- The aircraft, a 26 g toy quadcopter, stands on four of these, one under each motor. The part also shuts the motor in and hides its leads.
- Datum: the arm's fold axis at x 0, motor axis at x 14.8, ground at z 0.
- Motor pod: bottom face z 6.8, outside Ø8.05, bore Ø6.3 at the mouth. The motor ends at z 8.35. On the hub side a slot for the leads, 1.3 mm wide at the mouth, goes right through the pod's wall from the bottom face up to z 13.85.
- Arm: open channel 2.6 mm wide on its underside (z 11.6), from the hub to the pod. Ribs inside it at x 5.2 and 8.2 end at z 12.6.
- Two 0.5 mm leads come out under the motor and must reach that channel without sharp bends.
- Below the hub a fixed ring, radius 3.85, top z 11.55, passes under the channel's inner end.
- Hard landings, dust, children's fingers; warm air has to get out of the pod or in.
- 800,000 a year.

This part is a plug, a lid and a leg in one ABS moulding. A Ø6.1 spigot stands in the pod's mouth and ends 0.15 mm short of the motor. Three crush ribs make it a press fit, so it needs no glue or screw.

A cover 1 mm thick closes the arm's channel, gripped by small ribs on its edges. Its toe reaches in to x 3.05, over the fixed ring, so it can't drop out once the arm is in place.

Between pod and cover, a rib 3.5 mm wide hides the leads. The groove inside it has eased corners, so they turn gently.

Below the pod the cup tapers to Ø5.4, and a fin about 1.3 mm thick goes on down to the ground. Three slots at the cup's floor let air through. The fin points down in the mould and everything draws along it.

The model, in FreeCAD:

```python
"""Foot."""

import math
import FreeCAD as App
import Part
from FreeCAD import Vector

ARM = 14.8  # fold axis to rotor axis
WALL = 1
PLAY = 0.1  # a side, between mouldings that move
FINE_DRAFT = 0.6
SHUT_OFF = 3  # draft where the mould's halves pass each other
LEAD_IN, LEAD_IN_DEEP = 0.2, 0.3  # chamfer of a peg or a bore
BURY = 0.3  # how far a rib or a notch runs on into its wall
CRUSH = 0.09  # on the diameter: press fits bear on ribs or flats that yield, so the hubs round them are hardly strained
CAP_RIM = 18.3
DRUM_FOOT, DRUM_TOP = 11.6, CAP_RIM - PLAY
WEB_FOOT = DRUM_FOOT
COVER_T = WALL
CHANNEL_W = 2.6
COVER_TOE = 3.05
COMBS = (5.2, 8.2)
POD_R = 4.15
WINDOW_SILL = 19.5
RIB_CHAMFER, LEAD_BEND = 0.6, 1.5  # ease the leads round the rib's two ends
WIRE_WAY, WIRE_WAY_OUT = 1.3, 4.15  # groove beside the can
RIB_W, RIB_OUT, RIB_FOOT = 3.5, 5.2, 6
POD_FOOT, SOLE, SOLE_R = 6.8, 4.5, 2.7  # the cup tapers to its sole from below the motor, where the wall allows
CUP_ROOM = (2.1, 1.8)  # its hollow's radius at the top and at the floor
SPIGOT_R, SPIGOT_TOP = 3.05, 8.2  # the cup stands in the pod's mouth, just short of the motor
FIN_T, FIN_SOLE, FIN_TOE = 1.3, (-2.9, 0.5), 0.9
FOOT_VENT_W, FOOT_VENT_R = 1.2, 1.6
MOTOR_D = 6
CRUSH_RIBS = 3

ORIGIN, Z_AXIS = Vector(0, 0, 0), Vector(0, 0, 1)


def lean(height, angle):
    """How far a drafted wall moves over a height."""
    return height * math.tan(math.radians(angle))


def mirrored(half):
    """An outline that is symmetric about x, from its upper half."""
    return [(x, -y) for x, y in half] + half[::-1]


def polygon(corners):
    """A flat face from its corners."""
    points = [Vector(*corner) for corner in corners]
    return Part.Face(Part.makePolygon(points + points[:1]))


def stacked(layers):
    """A solid through outlines (height, corners) whose facets are true planes."""
    rings = [[(x, y, z) for x, y in corners] for z, corners in layers]
    facets = [rings[0], rings[-1]]
    for low, high in zip(rings, rings[1:]):
        facets += [(low[k - 1], low[k], high[k], high[k - 1]) for k in range(len(low))]
    return Part.Solid(Part.Shell([polygon(corners) for corners in facets]))


def block(xs, ys, zs, angle):
    """A block between limits, drafted so that it narrows from the first height to the second."""
    layers = []
    for z in zs:
        inset = lean(abs(z - zs[0]), angle)
        x0, x1 = xs[0] + inset, xs[1] - inset
        y0, y1 = ys[0] + inset, ys[1] - inset
        layers.append((z, [(x0, y0), (x1, y0), (x1, y1), (x0, y1)]))
    return stacked(layers)


def about(middle, width):
    return middle - width / 2, middle + width / 2


def turned(profile, start=180):
    """A profile (radius, height) revolved about z, with its seam at the start angle."""
    face = polygon([(r, 0, z) for r, z in profile])
    return face.revolve(ORIGIN, Z_AXIS, 360).rotated(ORIGIN, Z_AXIS, start)


def peg(radius, root, tip):
    """A straight peg with a chamfered tip."""
    shoulder = tip - math.copysign(LEAD_IN_DEEP, tip - root)
    return turned([(0, root), (radius, root), (radius, shoulder), (radius - LEAD_IN, tip), (0, tip)])


def pod_radius(z):
    return POD_R - lean(abs(DRUM_TOP - z), FINE_DRAFT)


def pod_bore(z):
    return MOTOR_D / 2 + 0.01 + lean(WINDOW_SILL - z, FINE_DRAFT)


def pod_room():
    """What the pod takes up above the foot's rim."""
    top = WEB_FOOT + COVER_T
    return turned([(0, POD_FOOT), (pod_radius(POD_FOOT) + 0.03, POD_FOOT), (pod_radius(top) + 0.03, top), (0, top)], start=0)


def make_foot():
    cover_top = WEB_FOOT + COVER_T
    rotor = Vector(ARM, 0, 0)

    # Cover that shuts the arm's channel and whose toe the fixed ring traps, and the rib that hides the leads
    foot = block((COVER_TOE, ARM - 3), about(0, CHANNEL_W - PLAY), (WEB_FOOT, cover_top), SHUT_OFF)
    for x in COMBS:
        foot = foot.fuse(cover_ribs(x))
    foot = foot.fuse(block((ARM - RIB_OUT, ARM - 2), about(0, RIB_W), (WEB_FOOT, RIB_FOOT), FINE_DRAFT))
    foot = foot.cut(pod_room().translated(rotor))

    # Cup, fin and spigot
    cup = [
        turned([(0, POD_FOOT), (pod_radius(POD_FOOT), POD_FOOT), (SOLE_R, SOLE), (0, SOLE)]),
        fin(),
        peg(SPIGOT_R, POD_FOOT, SPIGOT_TOP),
    ]
    for k in range(CRUSH_RIBS):
        cup.append(spigot_rib().rotated(ORIGIN, Z_AXIS, k * 360 / CRUSH_RIBS))
    for solid in cup:
        foot = foot.fuse(solid.translated(rotor))

    # Hollow, vents and groove
    foot = foot.cut(cup_room().translated(rotor))
    for angle in (-90, 0, 90):
        foot = foot.cut(foot_vent().rotated(ORIGIN, Z_AXIS, angle).translated(rotor))
    return foot.cut(foot_groove()).removeSplitter()


def spigot_rib():
    shoulder, root = SPIGOT_TOP - LEAD_IN_DEEP, SPIGOT_R - BURY
    crests = ((POD_FOOT, pod_bore(POD_FOOT) + CRUSH / 2), (shoulder, pod_bore(shoulder) + CRUSH / 2), (SPIGOT_TOP, root + PLAY / 2))
    return stacked([(z, mirrored([(root, PLAY + crest - root), (crest, PLAY)])) for z, crest in crests])


def cover_ribs(x):
    """A crush rib on each edge of the cover, which grips the channel's wall."""
    crest, root = (CHANNEL_W + CRUSH) / 2, CHANNEL_W / 2 - BURY
    rows = ((WEB_FOOT, crest), (WEB_FOOT + COVER_T / 2, crest - 0.01), (WEB_FOOT + COVER_T, root + PLAY))
    return stacked([(z, [(x + u, v) for u, v in mirrored([(-PLAY - y + root, root), (-PLAY, y), (PLAY, y), (PLAY + y - root, root)])]) for z, y in rows])


def cup_room():
    return turned([(0, SPIGOT_TOP), (CUP_ROOM[0], SPIGOT_TOP), (CUP_ROOM[1], SOLE + WALL), (0, SOLE + WALL)])


def fin():
    """The blade that the aircraft stands on."""
    heel, toe = FIN_SOLE
    sole, root = FIN_T / 2 - 0.1, FIN_T / 2 + 0.05
    side = [(heel, 0), (toe, 0), (FIN_TOE, RIB_FOOT), (0.4 - RIB_OUT, RIB_FOOT)]
    blade = polygon([(x, -FIN_T, z) for x, z in side]).extrude(Vector(0, 2 * FIN_T, 0))
    ends = [e for e in blade.Edges if e.BoundBox.ZMax < 0.01 and e.BoundBox.XLength < 0.01]
    blade = blade.makeFillet(0.5, ends)
    # Its flanks lean in towards the sole
    front = [(-sole, 0), (sole, 0), (root, RIB_FOOT), (-root, RIB_FOOT)]
    return blade.common(polygon([(-RIB_OUT, y, z) for y, z in front]).extrude(Vector(2 * RIB_OUT, 0, 0)))


def foot_vent():
    return block((FOOT_VENT_R, POD_R), about(0, FOOT_VENT_W), (SOLE, SOLE + WALL + 0.4), SHUT_OFF)


def foot_groove():
    """The leads' way from under the can up to the cover."""
    floor, top, out = SOLE + WALL, WEB_FOOT + COVER_T, ARM - WIRE_WAY_OUT
    profile = [(ARM - 1, floor), (ARM - 1, top), (out - RIB_CHAMFER, top), (out - PLAY / 2, top - RIB_CHAMFER),
               (out, floor + LEAD_BEND), (out + LEAD_BEND, floor)]
    groove = polygon([(x, -WIRE_WAY, z) for x, z in profile]).extrude(Vector(0, 2 * WIRE_WAY, 0))
    return groove.common(block((0, ARM), about(0, WIRE_WAY + 0.1), (top, floor), FINE_DRAFT))


result = make_foot()
Part.show(result)
```
